Gas enters an in-line filter through this end piece and must all go into the open mouth of a porous steel element, with no way past it. Taking the end of the filter's shell as datum, the 23 × 19 mm shell runs away to one side; inside it the element, 16 mm outside, 13 mm inside and 60 mm long, has its mouth at the datum and no other support. On the other side a 12.7 × 10.2 mm tube is butted on at 30 mm, and a shipping splint lies 16 mm from the common axis. The line carries high-purity argon, helium, nitrogen or oxygen at up to 20.7 bar, from −10 to 71 °C, without rubber or grease, and the filter's housing must hold 207 bar; 1,200 filters are built a year.

Any gap at the element's mouth would let unfiltered gas round it, so the element is welded to this cap. A spigot of 12.95 mm diameter enters the 13 mm mouth by 3 mm and centres it, which keeps the 1.5 mm gas gap to the shell even there. The element is welded on first; the shell then goes over it and butts on the cap's flat 23 mm face.

The cap is turned in one piece from 23.8 mm hexagon bar in 316L, which welds to its neighbours, and is electropolished. An 11 mm length keeps the hexagon; its corners reach 13.7 mm from the axis, inside the splint's 16 mm.

At the far end a 15 mm stub has the tube's own 12.7 × 10.2 mm section, so equal walls meet in the weld. At 207 bar, pressure pulls on the shell's joint with 20.7 × 284 = 5,880 N, or about 45 MPa over its 132 mm².

The part in build123d (millimetres):

```python
"""Filter inlet cap."""

from math import cos, radians
from build123d import *

TUBE, TUBE_BORE = 12.7, 10.2  # 1/2 inch tube
SHELL = 23
FILTER_AF = 23.8
FILTER_HEX_AT = 32.5
FILTER_HEX_LONG = 11
FILTER_END = 45
INLET_SEAM = 30
FILTER_STUB_END = 60
ELEMENT_BORE = 13
ELEMENT_SPIGOT = 3


def rod(d, z0, z1, mode=Mode.ADD):
    with Locations((0, 0, (z0 + z1) / 2)):
        Cylinder(d / 2, abs(z1 - z0), mode=mode)


def bore(d, z0, z1):
    rod(d, z0, z1, Mode.SUBTRACT)


def rounds(piece, *circles):
    """The round edges on the axis that are given as (diameter, height)."""
    edges = piece.edges().filter_by(GeomType.CIRCLE)
    return [e for e in edges for d, z in circles if abs(2 * e.radius - d) < 1e-3 and (e.arc_center - (0, 0, z)).length < 1e-3]


def bevel(piece, size, *circles):
    chamfer(rounds(piece, *circles), size)


def hexagon(af, z0, z1, ends=(1, 1), slope=0.58):
    """A hexagon with its corners turned off at the chosen ends."""
    corner, r = af / cos(radians(30)) / 2, af / 2 - 0.2
    run = [(corner + 0.1 - r) * slope * end for end in ends]
    with BuildPart() as nut:
        with BuildSketch(Plane.XY.offset(z0)):
            RegularPolygon(corner, 6)
        extrude(amount=z1 - z0)
        with BuildSketch(Plane.XZ):
            Polygon((0, z0), (r, z0), (corner + 0.1, z0 + run[0]), (corner + 0.1, z1 - run[1]), (r, z1), (0, z1), align=None)
        revolve(mode=Mode.INTERSECT)
    return nut.part


def filter_cap(piece, seam):
    """The outside of an end cap; z is measured from the filter's middle."""
    rod(SHELL, seam, FILTER_END)
    rod(TUBE, FILTER_END, FILTER_STUB_END)
    bevel(piece, 1, (SHELL, FILTER_END))
    add(hexagon(FILTER_AF, FILTER_HEX_AT, FILTER_HEX_AT + FILTER_HEX_LONG, slope=1.6))


with BuildPart() as cap:
    filter_cap(cap, INLET_SEAM)
    rod(ELEMENT_BORE - 0.05, INLET_SEAM - ELEMENT_SPIGOT, INLET_SEAM)
    bore(TUBE_BORE, 0, FILTER_STUB_END)

result = cap.part
```
